This shell closes a palm-size quadcopter from above, covers its electronics and spreads the light of an LED strip in each of four rings. Measured from the middle of the frame's flat top edge, the rings are centred at (±35.25, ±35.25) mm, 55 mm outside and 45 mm in the bore, with lips 0.8 mm high on their walls; each has four 1.12 mm holes, 2.3 mm deep, on a 25.7 mm radius at ±60° and ±135° from the line to the middle. Screws of 1.4 mm come up at (±19, ±11.5) and (±52.9, ±52.9), through 3 mm sockets 1.2 mm deep, and end 2 mm above the edge. An antenna lies up to 8.6 mm above the edge along the middle, and the shell may rise 19 mm. Each LED strip stands 0.7 mm above the edge on a 23.55 mm radius, beside six posts that rise 0.9 mm at ±24.3°, ±97.3° and ±158.1° from the line to the middle. On the flight board, screw heads at (±12.9, 0) reach 3.06 mm above the edge, and lead sockets out to (±10.9, ±10.1) reach 3.5 mm. The 50 g craft must survive a 1 m fall; 200,000 shells are needed a year.

The shell has to pass light, take knocks and close on the frame with no screw visible from above. I mould it in one piece from translucent white PP impact copolymer, which is tough and diffuses the LEDs.

Ring walls and webs are 0.8 mm thick. The webs' underside lies 3.2 mm above the edge, only 0.14 mm over the flight board's screw heads. A 0.8 mm board can come 0.08 mm thicker, so this gap has to be checked on the first mouldings. The canopy is 1.2 mm at its thickest and rises about 12 mm, which clears the antenna. Its spine, side panels and eyes are sunk by 0.45 mm, which leaves 0.75 mm.

Rebates in the ring walls take the frame's lips with 0.06 mm of play, so the seam stays in line. Sixteen pegs of 1.2 mm press into the 1.12 mm holes and hold the rings shut between the screws. At each screw a 2.8 mm spigot enters the 3 mm socket and carries a 1.1 mm pilot hole. The hole runs 0.6 mm past the screw's tip.

Outer walls have 3° of draft, and everything inside opens downward, so the mould needs no slides.

CAD program (CadQuery, mm):

```python
"""Upper shell. The frame's top edge lies at z = 25.5 (SEAM), and the nose points to -y."""

import math
import cadquery as cq

ROTOR_PITCH = 70.5
ARM = ROTOR_PITCH / 2
RING_R, BORE_R, WAIST_R, NOTCH_R = 27.5, 22.5, 8.5, 8
SEAM, DECK = 25.5, 29.5
OUTER_ROUND, INNER_ROUND = 3.3, 1.3
WALL, HULL_DRAFT, DRAFT = 0.8, 3, 1
CORNERS = ((-1, -1), (1, -1), (1, 1), (-1, 1))  # the craft's own front right, front left, rear left, rear right
TURNS = (45, 135, 225, 315)  # each ring's own +x points to the middle of the craft
RINGS = [cq.Location((a * ARM, b * ARM, 0), (0, 0, 1), turn) for (a, b), turn in zip(CORNERS, TURNS)]
FUSELAGE = (  # y, half width, height above the seam
    (-38.0, 0.8, 0.6), (-37.5, 2.6, 1.7), (-36.1, 4.6, 2.9), (-33, 7.0, 4.6),
    (-28, 9.2, 6.5), (-21.5, 11.4, 9.0), (-15, 12.7, 11.0), (-8, 13.2, 12.2),
    (2, 13.3, 12.6), (10, 13.1, 11.9), (17, 12.5, 10.6), (24, 11.0, 8.2),
    (30, 8.5, 5.5), (33, 5.9, 3.6), (34.6, 3.1, 1.9), (35.2, 0.8, 0.6),
)
FULLNESS = 2.35
CANOPY_WALL, SUNK = 1.2, 0.45
RELIEF_L, RELIEF_TOP = 30, 31.2  # the canopy's flanks are thinned inside to WALL, over this length and up to this height
SPINE = ((0, -32.6), (2.3, -30.4), (4.1, -24), (5.4, -15), (5.7, 0), (5.4, 12), (4.0, 19.5), (0, 23))
SIDE_PANEL, SILL = ((7.0, -20.5), (14, -19), (14, 20), (10.4, 17), (7.6, 9), (7.6, -9)), 31.7
EYE = ((3.8, -31.9), (5.2, -31.5), (6.6, -27.3), (4.4, -28.4))
FIT = 0.2  # play between mouldings that slip together or latch
SCREW_L = 4
TIP_ROOM = 0.6
PILOT_D = 1.1
SPIGOT_D, SPIGOT_L = 2.8, 1.2
SCREW_SEAT, RING_SCREW_R = SEAM - SPIGOT_L - WALL, 24.9
WEB_SCREWS = [cq.Location((a * 19, b * 11.5, 0)) for a, b in CORNERS]
HULL_SCREWS = [ring * cq.Location((-RING_SCREW_R, 0, 0)) for ring in RINGS] + WEB_SCREWS
BOSS_D = 3
STRIP_R = 23.55
LED_PITCH = 5
LED_ANGLE = math.degrees(LED_PITCH / STRIP_R)
RIB_T = 0.7
POST_TOP = 26.4
STRIP_RIB_ANGLES = [s * k * LED_ANGLE for s in (1, -1) for k in (2, 8, 13)]  # between the LEDs
LIP_H, LIP_T, LIP_PLAY = 0.8, 0.6, 0.06
PEG_R = 25.7
PEG_D = 1.2
PEG_L = 2
PEG_ANGLES = (60, 135, -60, -135)
OUTER_LIPS, BORE_LIP = ((40, PEG_ANGLES[0] - 3), (PEG_ANGLES[0] + 3, PEG_ANGLES[1] - 3), (PEG_ANGLES[1] + 3, 175)), (5, 175)


def tan(degrees):
    return math.tan(math.radians(degrees))


def polar(radius, angle):
    """A place at a radius and angle, with its own +x pointing outward."""
    return cq.Location((0, 0, 0), (0, 0, 1), angle) * cq.Location((radius, 0, 0))


def placed(part, places):
    """Copies of the part at all the places."""
    copies = [shape.moved(place) for place in places for shape in part.vals()]
    return cq.Workplane(obj=cq.Compound.makeCompound(copies))


def cone(r1, r2, bottom, top):
    """An upright cone about the origin, from its bottom radius to its top radius."""
    return cq.Workplane(obj=cq.Solid.makeCone(r1, r2, top - bottom, cq.Vector(0, 0, bottom), cq.Vector(0, 0, 1)))


def pad(length, width, root, tip, corner=0.0):
    """A drafted rib, pad or pocket about the origin."""
    plan = cq.Sketch().rect(length, width)
    if corner:
        plan = plan.vertices().fillet(corner)
    return cq.Workplane("XY", origin=(0, 0, root)).placeSketch(plan).extrude(tip - root, taper=DRAFT)


def pin(d, tip, root):
    """A drafted boss or core pin about the origin, d across at its tip."""
    wide = d / 2 + abs(root - tip) * tan(0.6)
    return cone(d / 2, wide, tip, root) if root > tip else cone(wide, d / 2, root, tip)


def round_rings(angles, radius):
    """The same places on all four rings."""
    return [ring * polar(radius, angle) for ring in RINGS for angle in angles]


def blend(radius):
    """How far out the axis of the round between two rings lies."""
    lean = math.asin(ARM / (RING_R + radius))
    return ARM - (RING_R + radius) * math.cos(lean)


def hull(inset, high):
    """The drafted hull: four rings, a round waist on each side and a notch at nose and tail."""
    slope = tan(HULL_DRAFT)
    waist, notch = blend(WAIST_R), blend(NOTCH_R)
    # the star's sides run from ring axis to blend axis, through the lines where the rounds touch
    star = (
        cq.Workplane("XY", origin=(0, 0, -1))
        .polyline([
            (ARM, ARM), (0, notch), (-ARM, ARM), (-waist, 0),
            (-ARM, -ARM), (0, -notch), (ARM, -ARM), (waist, 0),
        ])
        .close()
        .extrude(high + 1)
    )
    ring = cone(RING_R - inset + slope, RING_R - inset - high * slope, -1, high)
    rings = placed(ring, RINGS).cut(star)
    core = star
    for radius, out, angles in ((WAIST_R, waist, (0, 180)), (NOTCH_R, notch, (90, 270))):
        hollow = cone(radius + inset - slope, radius + inset + high * slope, -1, high)
        core = core.cut(placed(hollow, [polar(out, angle) for angle in angles]))
    return core.union(rings)


def deck(inset):
    """Rings and webs above the seam, from 1 mm past it, inset from the outer skin."""
    high = DECK - SEAM - inset
    slope, bore = tan(HULL_DRAFT), BORE_R + inset
    lip = bore + high * slope
    reach = (INNER_ROUND - inset) / tan(45 + HULL_DRAFT / 2)  # from the lip's corner to the ends of its round
    lean = math.radians(HULL_DRAFT)
    mouth = (
        cq.Workplane("XZ")
        .moveTo(0, -2)
        .lineTo(bore - 2 * slope, -2)
        .lineTo(lip - reach * math.sin(lean), high - reach * math.cos(lean))
        .tangentArcPoint((lip + reach, high), relative=False)
        .lineTo(bore + 3, high)
        .lineTo(bore + 3, high + 1)
        .lineTo(0, high + 1)
        .close()
        .revolve(360, (0, 0, 0), (0, 1, 0))
    )
    return (
        hull(inset, high)
        .faces(">Z")
        .edges()
        .fillet(OUTER_ROUND - inset)
        .cut(placed(mouth, round_rings([60], 0)))
        .translate((0, 0, SEAM))
    )


def arch(y, wide, high):
    """A section of the fuselage. It runs on a little past the seam, so that it crosses it with draft."""
    past, points = 0.15, []
    for k in range(13):
        c, s = math.cos(k * math.pi / 12), math.sin(k * math.pi / 12)
        reach = (abs(c) ** FULLNESS + abs(s) ** FULLNESS) ** (-1 / FULLNESS)
        points.append(cq.Vector(wide * reach * c, y, SEAM + high * (reach * s - past) / (1 - past)))
    top = cq.Edge.makeSpline(points, parameters=[float(k) for k in range(13)])
    return cq.Wire.assembleEdges([top, cq.Edge.makeLine(points[-1], points[0])])


def fuselage(inset):
    """Canopy, lofted through steps along the rows that are closer toward the ends, inset from the outer skin."""
    rail = cq.Edge.makeSpline([cq.Vector(wide, y, high) for y, wide, high in FUSELAGE])
    steps, sections = 30, []
    for k in range(steps + 1):
        t = 0.6 * k / steps + 0.2 * (1 - math.cos(k * math.pi / steps))
        at, way = rail.positionAt(t), rail.tangentAt(t)
        normal = cq.Vector((way.x + way.z) / 2, way.y, 0).normalized()
        sections.append(arch(at.y + inset * normal.x, at.x - inset * normal.y, at.z - inset * normal.y))
    return cq.Workplane(obj=cq.Solid.makeLoft(sections))


def canopy():
    """The canopy with its sunk spine, side panels and eyes."""
    spine = (
        cq.Workplane("XY", origin=(0, 0, SEAM + 1))
        .spline([*SPINE, *[(-x, y) for x, y in SPINE[-2:0:-1]]], periodic=True, makeWire=True)
        .extrude(15)
    )
    eyes = (
        cq.Workplane("XY", origin=(0, 0, SEAM + 1))
        .polyline(EYE)
        .close()
        .extrude(15)
        .mirror("YZ", union=True)
    )
    panels = (
        cq.Workplane("XY", origin=(0, 0, SILL))
        .polyline(SIDE_PANEL)
        .close()
        .extrude(10)
        .mirror("YZ", union=True)
    )
    sunk = spine.union(eyes).union(panels).cut(fuselage(SUNK))
    return fuselage(0).cut(sunk)


def rebates():
    """The shell's rebates for the lips on the frame's ring walls."""
    outer, bore, top = RING_R - WALL / 2, BORE_R + WALL / 2, SEAM + LIP_H + 2 * LIP_PLAY
    inside, back = outer - LIP_T - 2 * LIP_PLAY, BORE_R + WALL + 4 * LIP_PLAY
    over = 0.5
    outer_lip = ((inside - 0.04, SEAM - 2.6), (outer, SEAM - 1), (outer, top), (inside, top))
    bore_lip = ((bore, SEAM - 0.4), (back, SEAM - 0.4), (back, top), (bore, top))
    ring = []
    for section, (start, end) in (*[(outer_lip, arc) for arc in OUTER_LIPS], (bore_lip, BORE_LIP)):
        for first in (start - over, -end - over):
            lip = (
                cq.Workplane("XZ")
                .polyline(section)
                .close()
                .revolve(end - start + 2 * over, (0, 0, 0), (0, 1, 0))
                .rotate((0, 0, 0), (0, 0, 1), first)
            )
            ring.append(lip.val())
    return placed(cq.Workplane("XY").newObject(ring), RINGS)


def make_upper_shell():
    fittings = (
        placed(pad(7, BOSS_D + 0.1, DECK, SEAM), round_rings([180], RING_SCREW_R))
        .union(placed(pad(3.6, PEG_D + 0.3, DECK, SEAM, 0.5), round_rings(PEG_ANGLES, PEG_R + 1)))
        .union(placed(pad(2, RIB_T + 0.1, DECK, POST_TOP + FIT), round_rings(STRIP_RIB_ANGLES, STRIP_R)))
        .union(placed(pin(BOSS_D, SEAM, DECK), WEB_SCREWS))
        .intersect(deck(WALL / 2))
    )
    relief = pad(ARM, RELIEF_L, SEAM - 1, RELIEF_TOP).intersect(fuselage(WALL))
    peg = (
        cq.Workplane("XY", origin=(0, 0, SEAM - PEG_L))
        .circle(PEG_D / 2)
        .extrude(PEG_L)
        .faces("<Z")
        .edges()
        .chamfer(0.3)
    )
    spigot = cone(SPIGOT_D / 2 - 0.1, SPIGOT_D / 2, SEAM - SPIGOT_L, SEAM)
    pilot = pin(PILOT_D, SCREW_SEAT + SCREW_L + TIP_ROOM, SEAM - SPIGOT_L)
    below_seam = cq.Workplane("XY", origin=(0, 0, SEAM)).rect(150, 150).extrude(-10)
    return (
        deck(0)
        .union(canopy())
        .cut(below_seam)
        .cut(deck(WALL))
        .cut(fuselage(CANOPY_WALL))
        .cut(relief)
        .union(fittings)
        .cut(rebates())
        .union(placed(peg, round_rings(PEG_ANGLES, PEG_R)))
        .union(placed(spigot, HULL_SCREWS))
        .cut(placed(pilot, HULL_SCREWS))
    )


result = make_upper_shell()
```
